Inside a printed nylon box, a plate is needed that backs up the floor and carries the controller; five a year. Datum: the floor's centreline, 59 mm behind its front edge, x to the right, y to the back. The box stands on a metal shelf, and four M4 × 10 screws come up through shelf and floor, together 6 mm thick, at x = −76 and 10, y = ±38. They can be turned only from below. The controller board, 84 × 60 mm, is centred at x = 16, y = −4, with 3.2 mm holes spaced 76 × 52 mm, and must stand 6 mm above the floor. Free flat floor reaches x = ±87, where the 8 mm radii into the side walls begin, and y = −49 to 60. The box is 170 mm high and tilts through 90°. A push of up to 100 N on its top lands at x = 0, y = −25. Keep it light, since the tilt drive lifts it.

Nylon creeps under a screw head, and nobody can hold a nut inside the box. A 1.5 mm sheet of 5052 answers both: it spreads the clamping over the floor and holds self-clinching M4 nuts in four 5.4 mm holes. The screws have 4 mm left above the floor, which passes the sheet and engages the nuts.

The outline is 146 × 90 mm, just enough to surround the screws and the board's corners. With the box upright, the push lands inside the screw pattern, so it presses the floor onto the shelf and does not pry at the nuts. At 90° of tilt a downward push runs along the floor, at most 170 mm above it, and does pry: 100 × 170 / 76 ≈ 224 N on the two front nuts, or 112 N each. An M4 nut drawn against the sheet bears that easily.

Four 4.2 mm holes take clinched standoffs, 6 mm from the sheet's underside to the board. Everything is then fixed to the plate on the bench, and it drops in as one unit.

Two windows, 40 × 28 and 60 × 40 mm, take out about 14 g. The part is laser-cut flat and tumbled, with no folds.

CAD program (CadQuery, mm):

```python
"""Floor plate."""

import cadquery as cq

FLOOR_T, FLOOR_CORNER, FLOOR_SCREWS_X, FLOOR_SCREWS_Y, FLOOR_X, FLOOR_W = 1.5, 5, (-76, 10), 38, (-84, 62), 90
FLOOR_WINDOWS = ((-52, -14, 40, 28), (16, 0, 60, 40))
CLINCH_HOLE = 5.4
STANDOFF_HOLE = 4.2
BOARD_AT = (16, -4)
BOARD_SCREWS = (76, 52)
FLOOR_HOLES = [(x, s * FLOOR_SCREWS_Y) for x in FLOOR_SCREWS_X for s in (-1, 1)]


def corners(width, height, at=(0, 0)):
    return [(at[0] + i * width / 2, at[1] + j * height / 2) for i in (-1, 1) for j in (-1, 1)]


def rounded_plate(x, y, width, height):
    return (
        cq.Workplane("XY")
        .center(x, y)
        .rect(width, height)
        .extrude(FLOOR_T)
        .edges("|Z")
        .fillet(FLOOR_CORNER)
    )


plate = rounded_plate(sum(FLOOR_X) / 2, 0, FLOOR_X[1] - FLOOR_X[0], FLOOR_W)
for window in FLOOR_WINDOWS:
    plate = plate.cut(rounded_plate(*window))

plate = (
    plate.faces(">Z")
    .workplane(origin=(0, 0, 0))
    .pushPoints(FLOOR_HOLES)
    .hole(CLINCH_HOLE)
    .faces(">Z")
    .workplane(origin=(0, 0, 0))
    .pushPoints(corners(*BOARD_SCREWS, BOARD_AT))
    .hole(STANDOFF_HOLE)
)

result = plate
```
